- Job: a crossmember in the lower frame of a small wheeled delivery robot. It carries the body's weight out to the two side plates that hold the drive units.
- Datum: the middle of its length.
- Side plates: flat steel, inner faces 222 mm to each side. The wheels on their drive units bear on the ground 274 mm to each side.
- Lengthwise frame members: 25 mm square steel tube, 2 mm wall, meeting its side 37.5 mm to each side of the middle. Top and bottom faces must lie flush with them.
- On one of the two crossmembers, a pair of forward arms of the same tube also meets it, 100 mm to each side.
- Load: 410 N down at each 37.5 mm joint, bumps included.
- Environment: outdoors in dry weather, close to the ground.
- Needed: 2 a year.

The piece is a beam between two side plates, loaded near its middle. The wheels stand outside the plates, so the plates bend its ends too. Each 410 N force acts 274 − 37.5 = 236.5 mm from the nearer wheel, so the bending moment is 97.0 N m.

I use 25 × 25 × 2 mm square tube in S235. Its section modulus is about 1,200 mm³ with the rounded corners, which gives 81 MPa against a yield of 235 MPa. The same section as the members it meets makes the faces flush, and every joint becomes a straight butt. The upright walls of a joining tube meet a flat; its top and bottom walls meet this tube's 4 mm rounded corners, where the weld has to fill the gap.

The length is 444 mm, exactly the distance between the plates, so the sawn ends set the frame's width in the welding jig. There are no holes: nothing bolts to this piece. Two square saw cuts are the only work before welding, and the powder coat goes on with the whole frame.

The model, in FreeCAD:

```python
"""Cross tube. It runs along z from one end at z = 0; the middle of its length, the brief's datum, is at z = 222."""

import FreeCAD as App
import Part
from FreeCAD import Vector

TUBE = 25
TUBE_WALL = 2
PLATE_Y = 222


def slab(width, depth, z0, z1, r):
    box = Part.makeBox(width, depth, z1 - z0, Vector(-width / 2, -depth / 2, z0))
    corners = [e for e in box.Edges if abs(e.CenterOfMass.z - (z0 + z1) / 2) < 1e-6]
    return box.makeFillet(r, corners)


def square_tube(size, wall, length):
    outside = slab(size, size, 0, length, 2 * wall)
    return outside.cut(slab(size - 2 * wall, size - 2 * wall, 0, length, wall))


CROSS_L = 2 * PLATE_Y


def make_cross_tube():
    return square_tube(TUBE, TUBE_WALL, CROSS_L)


result = make_cross_tube()
Part.show(result)
```
